We need the glowing eye of a toy dinosaur: 400,000 a year, two in each toy.

Measure from the seat inside the head, positive outward. The eye goes in from inside, through a round hole that is 5.1 mm across at the seat and opens slightly outward. Behind the seat is a round recess, 7.6 mm across. Outside, the floor of the eye socket crosses the hole's axis at 4 mm, sloping 1 in 4, and the eye should bulge from it.

Behind the eye sits a 3 mm LED, 5.2 mm high in all, with a 3.8 mm flange 1 mm thick. The eye has to hold it on the axis and spread its light evenly.

It must not come out when a child pushes or picks at it, and it may have no sharp edge.

Light has to pass through but the lamp itself shouldn't show, so this is an injection moulding in opal polystyrene.

It is a small cap, 5 mm across, that passes the hole with 0.1 mm to spare. Its front stands 6.5 mm from the seat, 2.5 mm proud of the socket's floor on the axis, and is rounded to 2 mm so that it looks like an eye and has no edge. A flange 7.4 mm across and 1 mm thick stays behind the 5.1 mm hole, so the eye can't be pulled out. Cement on the flange stops it from being pushed in.

A 3.2 mm bore from behind centres the LED, whose flange rests on the eye's back face and is cemented there, since the bore doesn't grip it. The front is 1.5 mm thick in the middle and the sides about 0.9 mm; between them, where the front is rounded, the wall thins to 0.8 mm. The gate sits on the flange, out of sight.

CAD program (build123d, mm):

```python
"""Eyeball. An opal cap over a lamp; its flange seats inside the head."""

import math
from build123d import *

WALL = 1.5
PIN_DRAFT = 0.6
EYE_D = 5
EYE_SEAT = 11
EYE_FLANGE_D, EYE_FLANGE_T, EYE_FRONT, EYE_BORE = 7.4, 1, 17.5, 3.2
UP = (Align.CENTER, Align.CENTER, Align.MIN)
DOWN = (Align.CENTER, Align.CENTER, Align.MAX)


def tapered(d, low, high, draft=PIN_DRAFT, mode=Mode.ADD):
    """Adds or cuts a round feature along z: d at low, narrowing toward high."""
    with Locations(Plane((0, 0, low), z_dir=(0, 0, high - low))):
        Cone(d / 2, d / 2 - abs(high - low) * math.tan(math.radians(draft)), abs(high - low), align=UP, mode=mode)


with BuildPart() as eye:
    Cylinder(EYE_FLANGE_D / 2, EYE_FLANGE_T, align=DOWN)
    tapered(EYE_D, 0, EYE_FRONT - EYE_SEAT)
    fillet(eye.faces().sort_by(Axis.Z)[-1].edges(), 2)
    tapered(EYE_BORE, -EYE_FLANGE_T, EYE_FRONT - EYE_SEAT - WALL, mode=Mode.SUBTRACT)

result = eye.part
```
